- Separates live mains parts from the earthed steel cover above them, and from six low-voltage leads that run over it.
- Datum, mm: x from the case's mid-width, y from its inner end, z from its underside.
- Tall live parts: y 65 to 143, top z 36.1, up to 105 °C.
- Side films: inner faces x ±30.3, 0.4 thick, with notches 8.4 long at y 60 and 124, floors at z 36.6. Steel walls stand at x 32.3 and −33.2.
- Cover's underside: z 38.9 at its lowest.
- Screw lug of the case: x over 25.4, y over 143.5, down to z 37.
- Leads 1 thick, side by side, centred at x −5, held at y 57 and 143 by ties 1.8 × 0.8.
- V-0 material, 300,000 a year.

Only 2.8 mm lies between the live parts and the cover, and the leads need 1 mm of it, so a thin film has to do the work. Polycarbonate of V-0 grade, 0.4 mm thick, insulates and keeps its shape beside parts at 105 °C. It is cut flat on a steel-rule die.

The sheet covers y 52 to 148, past the tall live parts at both ends, and is 60.2 mm wide, 0.2 mm clear of the side films. Four tabs, 8 mm long, drop into the notches and hold it 0.5 mm above the tallest part. The cover shuts them in, so it needs no fastener.

One corner is cut out for the screw lug. Two pairs of slots take the ties. The slots in a pair are 6 mm apart inside, exactly the width of the six leads, so the ties keep them flat on the film.

The part in CadQuery (millimetres):

```python
"""Top insulator. A roof over the mains side. The low-voltage leads run outside it, tied on through two pairs of slots.

x and y are the case's; z = 0 is the film's underside, which lies at z 36.6 in the case.
"""

import cadquery as cq

W = 68
BOARD_NOTCH = (25, 143.2)
LINER_T = 0.4
LINER_W = 61.4
ROOF_Y = (52, 148)
ROOF_TABS, ROOF_TAB_L, ROOF_TAB_OUT, ROOF_PLAY = (60, 124), 8, 1.4, 0.2  # its tabs lie in notches of the liner
LEAD_D, LANES = 1, 6  # the fan's and the LED's leads lie side by side on top of the insulator
TIE_X = -5
TIE_Y = (57, 143)
TIE_SLOT = (1.5, 2.6)

roof = (
    cq.Workplane("XY")
    .center(0, sum(ROOF_Y) / 2)
    .rect(LINER_W - 2 * (LINER_T + ROOF_PLAY), ROOF_Y[1] - ROOF_Y[0])
    .extrude(LINER_T)
)
tabs = (
    cq.Workplane("XY")
    .pushPoints([(0, y) for y in ROOF_TABS])
    .rect(LINER_W + 2 * ROOF_TAB_OUT, ROOF_TAB_L)
    .extrude(LINER_T)
)
# passes the screw lug
notch = cq.Workplane("XY").center(*BOARD_NOTCH).rect(W, W, centered=False).extrude(LINER_T)

tie_dx = (LANES * LEAD_D + TIE_SLOT[0]) / 2
tie_slots = (
    cq.Workplane("XY")
    .pushPoints([(TIE_X + dx, y) for y in TIE_Y for dx in (-tie_dx, tie_dx)])
    .rect(*TIE_SLOT)
    .extrude(LINER_T)
    .edges("|Z")
    .fillet(0.5)
)

result = roof.union(tabs).cut(notch).edges("|Z").fillet(0.5).cut(tie_slots)
```
